Three shafts leave the gearbox of a cleaning robot, and each needs its bearings held outside the 5 mm wall; that makes 1,500 a year. Measured outward from the wall's outer face, two bearings of 28 mm outside diameter and 8 mm width sit at 2 to 10 and 17 to 25 mm, with a 7 mm spacer between their outer rings. A cap follows, with a spigot 5 mm long that enters the bearings' bore and must clamp the rings, and a 44 mm flange. The wall has a 24 mm bore, chamfered for an O-ring of 1.5 mm cord, and three M4 threads on a 36 mm circle, which the cap's screws reach. A 16 mm spacer turns on the shaft inside the wall. A jolt puts 300 N on a wheel 60 mm out. Spray and dust surround it.

With the bearings' centres 15 mm apart, at 6 and 21 mm, a 300 N jolt 60 mm out loads the outer one with 300 × 54 / 15 = 1,080 N. Both seats must therefore be in line. I turn the part from 6061 bar and bore one straight 28 mm seat in the first set-up.

A 2 mm lip stops the inner bearing, and its 20 mm hole clears the turning spacer. The spigot enters the wall by 4.5 mm, so it centres the housing, holds the O-ring in the chamfer and stays short of the wall's inner face.

The body ends at 29.5 mm. With bearings of full width, the cap's spigot thus reaches the outer ring first, with 0.5 mm left under its flange, and the screws clamp the bearings. Each bearing may be 0.12 mm narrower than its nominal 8 mm, which makes 0.24 mm for the two and still leaves 0.26 mm under the flange. With a body of 29.8 mm, the flange would then land 0.04 mm too soon and the rings would stay loose. At 44 mm outside diameter, the three 4.5 mm holes keep 1.75 mm of metal on both sides.

The model, in FreeCAD:

```python
"""Bearing housing. z = 0 is the wall's outer face; outward is -z, and the spigot enters the wall along +z."""

import math

import FreeCAD as App
import Part
from FreeCAD import Vector

CLEAR = {3: 3.4, 4: 4.5, 5: 5.5, 6: 6.6}
EDGE = 0.5
WALL_T = 5
BEARING_D = 28
BEARING_W = 8
LIP = 2
LIP_D = 20
SPACER_L = LIP + WALL_T
HOUSING_D, HOUSING_PCD, SPIGOT_D, SPIGOT_L = 44, 36, 24, 4.5
HOUSING_L = LIP + 2 * BEARING_W + SPACER_L  # from the wall to the outer bearing's face
CAP_SPIGOT = 5
CAP_GAP = 0.5  # under the cap's flange; the two bearings may together be 0.24 narrower than nominal


def circle_of(count, diameter, start=0):
    angles = [math.radians(start + 360 * k / count) for k in range(count)]
    return [Vector(diameter / 2 * math.cos(a), diameter / 2 * math.sin(a), 0) for a in angles]


def turned(*corners):
    """Revolves an outline of (radius, z) about the z axis."""
    points = [Vector(r, 0, z) for r, z in corners]
    face = Part.Face(Part.makePolygon(points + points[:1]))
    return face.revolve(Vector(0, 0, 0), Vector(0, 0, 1), 360)


def holes(places, diameter, depth):
    """Holes that reach depth to either side of each place."""
    return [Part.makeCylinder(diameter / 2, 2 * depth, place - Vector(0, 0, depth)) for place in places]


HOUSING_SCREWS = circle_of(3, HOUSING_PCD, -90)

mouth = HOUSING_L + CAP_SPIGOT - CAP_GAP
spigot_r = SPIGOT_D / 2 - 0.01
part = turned(
    (LIP_D / 2, SPIGOT_L),
    (spigot_r - EDGE, SPIGOT_L),
    (spigot_r, SPIGOT_L - EDGE),
    (spigot_r, 0),
    (HOUSING_D / 2 - EDGE, 0),
    (HOUSING_D / 2, -EDGE),
    (HOUSING_D / 2, -mouth + EDGE),
    (HOUSING_D / 2 - EDGE, -mouth),
    (BEARING_D / 2 + EDGE, -mouth),
    (BEARING_D / 2, -mouth + EDGE),
    (BEARING_D / 2, -LIP),
    (LIP_D / 2, -LIP),
)
part = part.cut(holes(HOUSING_SCREWS, CLEAR[4], mouth + 1))

result = part
Part.show(result)
```
